The nose of our toy drone needs a coloured window that also holds its two front lamps. Take x from the centre plane, y rearward and z up from the ground.

The window closes the gap between upper and lower shell. The shells' front edges lie on a sphere of radius 46 centred at (0, -24.8, 37.5). Between their inner faces the gap is about 3.5 mm high in the middle (z 37 to 40.5) and about 10 mm at x = ±15.8 (z 32 to 42). Both faces close in towards the nose. Two ribs on the lower shell stand behind the window at x = ±4 to 5.2, with their front edges at y = -68.4.

The lamps are 5 mm LEDs with 5.8 mm flanges, pointing forward at x = ±15.8, z = 37.6; the flange's front face is at y = -60.6. Expect nose-first crashes. Yearly need: 200,000.

It has to pass light and survive hitting a wall, so I choose blue polycarbonate, moulded in a polished tool.

The outside is a sphere of radius 45.75, which sets it 0.25 mm behind the shells' edges, and the wall is 1.6 mm. Top and bottom follow the shells' inner faces with 0.1 mm to spare. Those faces converge forwards, so the window can't fall out, and the ribs behind stop it from being pushed in. It needs no screw or clip.

Each lamp sits in a tube of 7.3 mm outside and 5.2 mm bore that reaches back to y = -60.6, where the flange stops. That holds the lamp only forwards, so a drop of glue at the flange keeps it from sliding out backwards. The bore runs right through the front, so the lamp's own dome forms the clear middle of the eye and its beam isn't dimmed by blue plastic. A slight bulge around each lamp makes the eyes. It stands up to 0.35 mm ahead of the sphere of the shells' edges, so in a slanting crash an eye meets the wall before the shells do. At about 21° off square the lamp's dome, whose tip is 7.6 mm ahead of the flange, even touches 0.1 mm before the rim around it, and only the glue backs it. So the tubes must reach back 0.5 mm further, to y = -60.1, and the lamps move back with them: the dome then lies about 0.3 mm behind the rim, and the polycarbonate takes the blow.

The model, in build123d:

```python
"""Visor."""

from functools import cache
from build123d import *

WALL = 1.2
CUT, KEEP = Mode.SUBTRACT, Mode.INTERSECT
HEAD_SEAM = 37.5
NOSE_Y = -70.8
NOSE_RADIUS = 46
CANOPY = [(-73, 19.4, 41.4, 7.6, 10, 0.6, 14, 1.9), (-66, 22, 42.4, 9.4, 11.1, 0.6, 16, 1.3),
          (-58, 24.2, 43.4, 10.2, 11.5, 0.9, 19, 0.7), (-47, 26, 44.3, 10.5, 11.7, 1, 22, 0.3),
          (-34, 26.6, 44.9, 10.5, 11.7, 0.9, 23, 0.1), (-20, 26.4, 45, 10.5, 11.6, 0.8, 23, 0),
          (-6, 26.2, 44.7, 10.5, 11.6, 0.8, 23, -0.1), (8, 26, 44, 10.5, 11.6, 0.8, 23, -0.1),
          (21, 26, 43, 10.4, 11.5, 0.9, 23, -0.1), (29, 26, 42.2, 10.3, 11.5, 1, 23, -0.1), (36, 26, 40.8, 10.2, 11.5, 1.1, 23, -0.1)]
CHIN = [(-73, 19.4, 36.8, 34.6, 31.4, 14), (-66, 22, 33.8, 32.4, 30.2, 16), (-58, 24.2, 30.4, 29.9, 29.1, 20),
        (-47, 26, 28.3, 28.3, 28.2, 24), (-34, 26.6, 28, 28, 28, 25), (-20, 26.4, 28, 28, 28, 25), (-6, 26.2, 28, 28, 28, 25)]
EYE_X, EYE_Z, VISOR_HALF, VISOR_THICK, LAMP_SEAT = 15.8, 37.6, 20.7, 1.6, -60.6


def outline(points):
    """A polygon; a third number rounds that corner."""
    face = Face(Wire.make_polygon([p[:2] for p in points]))
    for p in points:
        if len(p) > 2:
            face = face.fillet_2d(p[2], [face.vertices().sort_by_distance((*p[:2], 0))[0]])
    return face if face.normal_at().Z > 0 else -face


def rectangle(x0, x1, y0, y1, radius=0):
    return outline([(x, y, radius) if radius else (x, y) for x, y in ((x0, y0), (x1, y0), (x1, y1), (x0, y1))])


def disc(d, at=(0, 0)):
    return Face(Wire.make_circle(d / 2)).moved(Location((*at, 0)))


def prism(face, z0, z1, draft=0):
    """The outline at z0, drawn to z1; it narrows on the way by the draft."""
    solid = Solid.extrude(face.moved(Location((0, 0, z0))), (0, 0, z1 - z0))
    if draft:
        sides = [f for f in solid.faces() if abs(f.normal_at().Z) < 0.5]
        solid = solid.draft(sides, Plane((0, 0, z0), z_dir=(0, 0, z1 - z0)), draft)
    return solid


def block(x0, x1, y0, y1, z0, z1, draft=0):
    return prism(rectangle(x0, x1, y0, y1), z0, z1, draft)


def along_y(profile, y0, y1, draft=0):
    """An (x, z) outline drawn along the craft."""
    return Plane.XZ * prism(profile, -y0, -y1, draft)


def sides(*solids):
    return [s for solid in solids for s in (solid, solid.mirror(Plane.YZ))]


def even(rows, count):
    """Rows at even steps of their first number, on curves that pass through the given ones without overshooting."""
    rates = [[(v - u) / (b[0] - a[0]) for u, v in zip(a, b)] for a, b in zip(rows, rows[1:])]
    slopes = [rates[0], *([2 * p * q / (p + q) if p * q > 0 else 0 for p, q in zip(a, b)] for a, b in zip(rates, rates[1:])), rates[-1]]
    out = []
    for i in range(count):
        s = rows[0][0] + (rows[-1][0] - rows[0][0]) * i / (count - 1)
        k = max(j for j in range(len(rates)) if rows[j][0] <= s)
        h = rows[k + 1][0] - rows[k][0]
        t = (s - rows[k][0]) / h
        out.append([(1 + 2 * t) * (1 - t) ** 2 * a + t * (1 - t) ** 2 * h * p + t * t * (3 - 2 * t) * b + t * t * (t - 1) * h * q
                    for a, b, p, q in zip(rows[k], rows[k + 1], slopes[k], slopes[k + 1])])
    return out


def cross_section(y, middle, curves, closing):
    """A symmetric section at y: one curve across the middle, Bezier curves outward from it, and a flared closure."""
    def edge(points, side=1):
        points = [(side * x, y, z) for x, z in points]
        return Edge.make_line(*points) if len(points) == 2 else Edge.make_bezier(*points)
    curves = [*curves, [curves[-1][-1], closing]]
    return Wire([edge(middle), *(edge(c) for c in curves), edge([closing, (-closing[0], closing[1])]), *(edge(c[::-1], -1) for c in curves[::-1])])


@cache
def canopy(wall=0):
    sections = []
    for y, half, crown, x0, x1, rise, shoulder, over in even(CANOPY, 16):
        half, crown, x0, x1 = half - wall * 1.05, crown - wall, x0 + wall / 5, x1 + wall / 5
        foot, ridge = crown - 0.2, crown - 0.2 + rise
        sections.append(cross_section(y, [(-x0, foot), (0, crown + 0.2), (x0, foot)],
                                      [[(x0, foot), (x1, ridge)], [(x1, ridge), (shoulder - wall / 3, ridge + over), (half - 0.3, ridge + over), (half, HEAD_SEAM - 0.5)]], (half + 2, 24)))
    return Solid.make_loft(sections)


@cache
def chin(wall=0):
    sections = []
    for y, half, keel, flank, low, bilge in even(CHIN, 12):
        half, keel, flank, low = half - wall * 1.05, keel + wall * 1.05, flank + wall * 1.08, low + wall
        bend = flank + (flank - low) * 0.7
        sections.append(cross_section(y, [(-10, flank), (-6, bend), (-4, keel), (0, keel), (4, keel), (6, bend), (10, flank)],
                                      [[(10, flank), (bilge - wall / 3, low), (half - 0.5, low), (half - 0.3, low + 2), (half, HEAD_SEAM + 0.5)]], (half + 2, 50)))
    return Solid.make_loft(sections)


def nose_ball(less=0):
    return Solid.make_sphere(NOSE_RADIUS - less, Plane((0, NOSE_Y + NOSE_RADIUS, HEAD_SEAM), x_dir=(0, 1, 0), z_dir=(0, 0, 1)))


@cache
def make_visor():
    with BuildPart() as visor:
        add(nose_ball(0.25).cut(nose_ball(0.25 + VISOR_THICK)) & block(-VISOR_HALF, VISOR_HALF, -80, -60, 25, 50))
        for side in (1, -1):  # the eyes bulge a little
            eye = Solid.make_sphere(1).transform_geometry(Matrix([[5, 0, 0, 0], [0, 1.3, 0, 0], [0, 0, 3.9, 0], [0, 0, 0, 1]]))
            add(eye.moved(Location((side * (EYE_X - 0.6), -67.3, EYE_Z), (0, 0, side * 20))))
        add(canopy(WALL + 0.1), mode=KEEP)
        add(chin(WALL + 0.1), mode=KEEP)
        add(sides(along_y(disc(7.3, (EYE_X, EYE_Z)), LAMP_SEAT, -69, -0.7) & nose_ball(1)))  # the lamps' sockets
        add(sides(along_y(disc(5.2, (EYE_X, EYE_Z)), LAMP_SEAT, -72, 0.7)), mode=CUT)  # each lamp's own dome is the eye's clear middle
    return visor.part


result = make_visor()
```
